I need the large gear of a 5 to 1 open stage in a small battery car, 50,000 a year, running dry indoors.

Its partner is a 12-tooth acetal pinion: module 0.5, 20 degrees, profile shift +0.25, tip diameter 7.25. The centres are nominally 18.03 mm apart but vary from 17.91 to 18.16 mm, and nobody adjusts them. On top of that, the axle floats 0.08 mm sideways in its holes.

Along the axle, measure from the outer face of the stop collar. The pinion covers -1.75 to 3.25, and the axle with everything on it floats 0.3 mm each way. A wheel hub starts at 5.35 and turns with the axle.

The axle is a plain rod of 1.99 to 2.02 mm, 22 mm above the floor; keep 5 mm of floor clearance. The gear sees 7.5 mN m with the motor stalled, but it has to bear any winding of this motor's frame, up to 17.5 mN m. Pupils fit it by hand, with no more than 150 N.

Five times 12 gives 60 teeth. The pinion's shift of +0.25 is taken back with -0.25 here, so the working centres stay near 18 mm. The tip diameter comes to 30.75 mm, which leaves 6.6 mm to the floor.

With the strongest winding stalled the tooth force is only 17.5 / 15 = 1.2 N, so a 1.5 mm thick disc is enough. Placed 0.85 mm from the collar, it stays inside the pinion's width through all the float. The teeth are thinned for backlash, so that they run freely at 17.91 mm. With the axle's float in its holes on top, the closest mesh is tight and has to be tested.

Acetal runs dry against acetal at this load and moulds finely enough for module 0.5. Teeth and bore are formed in the same mould half, so they run true to each other.

The disc alone would wobble on the rod. A 5 mm hub makes the piece 3.5 mm long: the 2.05 mm mouth guides it, and the last 1.8 mm grips at 1.94 mm, short enough to push on by hand at the middle of the fit. The tightest pairing has to be tested, and the loosest one for slip at 17.5 mN m.

CAD program (FreeCAD, mm):

```python
"""Axle gear. z = 0 is the disc's face toward the stop collar, 0.85 mm from it; z runs outward, and the hub points to the wheel."""

import FreeCAD as App
import Part
from FreeCAD import Vector
from math import acos, atan2, cos, degrees, pi, radians, sin, tan

DRAFT = 1.0
SLOPE = tan(radians(DRAFT))
LEAD_IN = 0.3
AXLE_D = 2.0
PRESS_BORE = AXLE_D - 0.06  # wheels and axle gear: tight on the thinnest drawn wire
BORE_MOUTH = AXLE_D + 0.05  # ahead of the grip it slips over the shaft and squares the piece
GEAR_GRIP = 1.8
MODULE, PRESSURE_ANGLE, DEDENDUM, ROOT_FILLET = 0.5, 20.0, 1.35, 0.15
GEAR_TEETH = 60
SHIFT, BACKLASH = 0.25, 0.12  # the pinion takes the shift, the gear gives it
GEAR_T = 1.5
GEAR_HUB_D, GEAR_HUB_L = 5.0, 3.5


def polar(r, angle):
    return Vector(r * cos(radians(angle)), r * sin(radians(angle)), 0)


def pressed_bore(bore, depth, grip):
    """From z = 0 upward: a chamfer, the mouth, a short cone, and the length that grips."""
    mouth, start = BORE_MOUTH / 2, depth - grip
    points = [(0, 0), (mouth + LEAD_IN, 0), (mouth, LEAD_IN), (mouth, start - LEAD_IN), (bore / 2, start), (bore / 2, depth), (0, depth), (0, 0)]
    profile = Part.Face(Part.makePolygon([Vector(x, 0, z) for x, z in points]))
    return profile.revolve(Vector(0, 0, 0), Vector(0, 0, 1), 360)


def gear_outline(teeth, shift):
    """Involute teeth, one of them on +x; each wheel is thinned by half the backlash."""
    angle, pitch_r = radians(PRESSURE_ANGLE), MODULE * teeth / 2
    base_r, tip_r, root_r = pitch_r * cos(angle), pitch_r + MODULE * (1 + shift), pitch_r - MODULE * (DEDENDUM - shift)
    half = (pi / 2 + 2 * shift * tan(angle) - BACKLASH / 2 / MODULE) / teeth + tan(angle) - angle
    start = max(base_r, root_r - ROOT_FILLET / 3)
    radii = [start + (tip_r - start) * (k / 5) ** 1.5 for k in range(6)]
    flank = [polar(r, degrees(half - tan(acos(base_r / r)) + acos(base_r / r))) for r in radii]
    spline = Part.BSplineCurve()
    spline.interpolate(flank)
    edge = spline.toShape()

    def fillet_centre(u):
        t = edge.tangentAt(u)
        return edge.valueAt(u) + Vector(-t.y, t.x, 0) * ROOT_FILLET

    # the root fillet touches the flank where its centre is ROOT_FILLET outside the root circle
    low, high = spline.FirstParameter, spline.LastParameter
    for _ in range(60):
        middle = (low + high) / 2
        if fillet_centre(middle).Length < root_r + ROOT_FILLET:
            low = middle
        else:
            high = middle
    centre, on_flank = fillet_centre(low), edge.valueAt(low)
    on_root = centre * (root_r / centre.Length)
    on_fillet = centre + ((on_flank + on_root) * 0.5 - centre).normalize() * ROOT_FILLET

    side = spline.toShape(low, spline.LastParameter)
    root_fillet = Part.Arc(on_flank, on_fillet, on_root).toShape()
    tip = Part.Arc(flank[-1], Vector(tip_r, 0, 0), Vector(flank[-1].x, -flank[-1].y, 0)).toShape()
    next_root = polar(root_r, 360 / teeth - degrees(atan2(on_root.y, on_root.x)))
    root = Part.Arc(on_root, polar(root_r, 180 / teeth), next_root).toShape()
    across = Vector(0, 0, 0), Vector(0, 1, 0)
    tooth = [root_fillet.mirror(*across), side.mirror(*across), tip, side, root_fillet, root]
    edges = [e.rotated(Vector(0, 0, 0), Vector(0, 0, 1), k * 360 / teeth) for k in range(teeth) for e in tooth]
    return Part.Face(Part.Wire(edges))


teeth, bore = gear_outline(GEAR_TEETH, -SHIFT), pressed_bore(PRESS_BORE, GEAR_HUB_L, GEAR_GRIP)
gear = teeth.extrude(Vector(0, 0, GEAR_T))
hub = Part.makeCone(GEAR_HUB_D / 2, GEAR_HUB_D / 2 - GEAR_HUB_L * SLOPE, GEAR_HUB_L)
gear = gear.fuse(hub).removeSplitter()
hub_foot = [e for e in gear.Edges if e.isClosed() and abs(e.CenterOfMass.z - GEAR_T) < 1e-4]
gear = gear.makeFillet(GEAR_T / 3, hub_foot)
gear = gear.cut(bore)

result = gear
Part.show(result)
```
